A pinion on a reducer turns the large gear of a welding positioner. This piece carries the reducer on the carriage's flat face and lets the fitter set the backlash.

Datum: the gear's axis, sideways/height.
- Pinion axis at −420/0. The reducer comes from behind, with a 240 mm pilot and sixteen M10 screws on a 260 mm circle.
- Carriage: M12 threads at −665, −550, −436 and −321, heights ±246; a 10 mm dowel at −379/250. Its shallow recess runs from −712 to −251, heights ±282.
- A push screw, M10 with 1.5 mm pitch, acts sideways at height −230, from the side away from the gear.
- A switch shaft of 10 mm passes at −521/127. A guard is held by M6 screws at −481 and −318, heights ±192.
- Tooth force: 10 kN rated, 25.5 kN at peak.

40 a year, in a dusty weld cell.

Backlash changes with the distance between the axes, so the plate has to move a little and then hold. I let it swing on the dowel. The pinion lies 250 mm below the dowel and the push screw 480 mm, so one turn of the screw shifts the pinion by 1.5 × 250 / 480 = 0.8 mm. The 13.5 mm holes for the M12 bolts allow about ±0.3 mm there.

The plate is 424 × 550 mm, which leaves at least 7 mm of recess round it to swing in. At 19.05 mm thickness it offers the M10 screws up to 19 mm of thread.

Eight bolts at about 38 kN and a friction of 0.15 hold 46 kN. The peak tooth force also twists the joint and uses most of that, so the dowel is a useful second hold.

Mild steel is laser-cut, drilled and reamed in a jig, and the 240.14 mm pilot bore is milled. An extra M12 thread takes a lifting eye.

The part in CadQuery (millimetres):

```python
"""Reducer plate."""

import math
import cadquery as cq

PLATE_19 = 19.05
LEAD_IN = 1  # chamfer of bores and spigots
EDGE_BREAK = 0.5  # chamfer of the cut edges that a hand meets
PILOT_PLAY, SHAFT_PLAY = 0.06, 0.02  # the spigot is so far under 240; the dowel's hole is so far over 10
WIDE_PLAY = 0.2  # between the reducer's spigot and its milled bore
CLEAR = {4: 4.5, 5: 5.5, 6: 6.6, 8: 9, 10: 11, 12: 13.5, 16: 17.5}


def mirrored(points, x=False, y=False):
    """The points, and their images across the middle lines."""
    return [(a * u, b * v) for u, v in points for a in ((1, -1) if x and u else (1,)) for b in ((1, -1) if y and v else (1,))]


def corners(u, v):
    return mirrored([(u, v)], x=True, y=True)


def polar(d, angles):
    return [(d / 2 * math.cos(math.radians(a)), d / 2 * math.sin(math.radians(a))) for a in angles]


def circle_of(d, count, start=0):
    return polar(d, [start + 360 * k / count for k in range(count)])


def moved(points, u=0, v=0):
    return [(a + u, b + v) for a, b in points]


MODULE = 6
RING_TEETH = 98
PINION_TEETH = 42
PINION_Y = -MODULE * (RING_TEETH + PINION_TEETH) / 2
REDUCER_160 = dict(pilot=240, bolts=circle_of(260, 16))
LIMIT_TEETH = 12
LIMIT_MESH = 15 * 360 / PINION_TEETH
LIMIT_AT = moved(polar(MODULE * (PINION_TEETH + LIMIT_TEETH), [LIMIT_MESH]), PINION_Y)[0]
LIMIT_PASS = 14
REDUCER_PLATE_Y, REDUCER_PLATE_L, REDUCER_PLATE_H, REDUCER_PLATE_R = -493, 424, 550, 20
REDUCER_PLATE_BOLTS = moved(mirrored([(57, 246), (172, 246)], x=True, y=True), REDUCER_PLATE_Y)
REDUCER_PIVOT, *REDUCER_PLATE_SMALL = moved(corners(114, 250), REDUCER_PLATE_Y)
PIVOT_D = 10
REDUCER_PLATE_EYE = (-439, 214)
GEAR_GUARD_Z = 178
GEAR_TAB_H = 28
GEAR_TAB_Y = (-481, -318)
GEAR_TAB_SCREWS = mirrored([(y, GEAR_GUARD_Z + GEAR_TAB_H / 2) for y in GEAR_TAB_Y], y=True)

REDUCER_SEAT = REDUCER_160["pilot"] + WIDE_PLAY - PILOT_PLAY  # the spigot's own 0.06 is part of the play


def make_reducer_plate():
    """About the large gear's axis: x runs sideways, y up, z forward from the carriage."""
    plate = (
        cq.Workplane("XY", origin=(REDUCER_PLATE_Y, 0, 0))
        .box(REDUCER_PLATE_L, REDUCER_PLATE_H, PLATE_19, centered=(True, True, False))
        .edges("|Z")
        .fillet(REDUCER_PLATE_R)
        .faces(">Z")
        .edges()
        .chamfer(EDGE_BREAK)
    )
    plate = (
        plate.faces(">Z")
        .workplane(origin=(0, 0, 0))
        .pushPoints([(PINION_Y, 0)])
        .hole(REDUCER_SEAT)
        .faces("<Z")
        .edges(cq.selectors.RadiusNthSelector(-1))
        .chamfer(LEAD_IN)
    )
    return (
        plate.faces(">Z")
        .workplane(origin=(0, 0, 0))
        .pushPoints(REDUCER_PLATE_BOLTS)
        .hole(CLEAR[12])
        .pushPoints(moved(REDUCER_160["bolts"], PINION_Y))
        .hole(10)
        .pushPoints(REDUCER_PLATE_SMALL)
        .hole(8)
        .pushPoints([REDUCER_PLATE_EYE])
        .hole(12)
        .pushPoints(GEAR_TAB_SCREWS)
        .hole(6)
        .pushPoints([REDUCER_PIVOT])
        .hole(PIVOT_D + SHAFT_PLAY)
        .pushPoints([LIMIT_AT])
        .hole(LIMIT_PASS)
    )


result = make_reducer_plate()
```
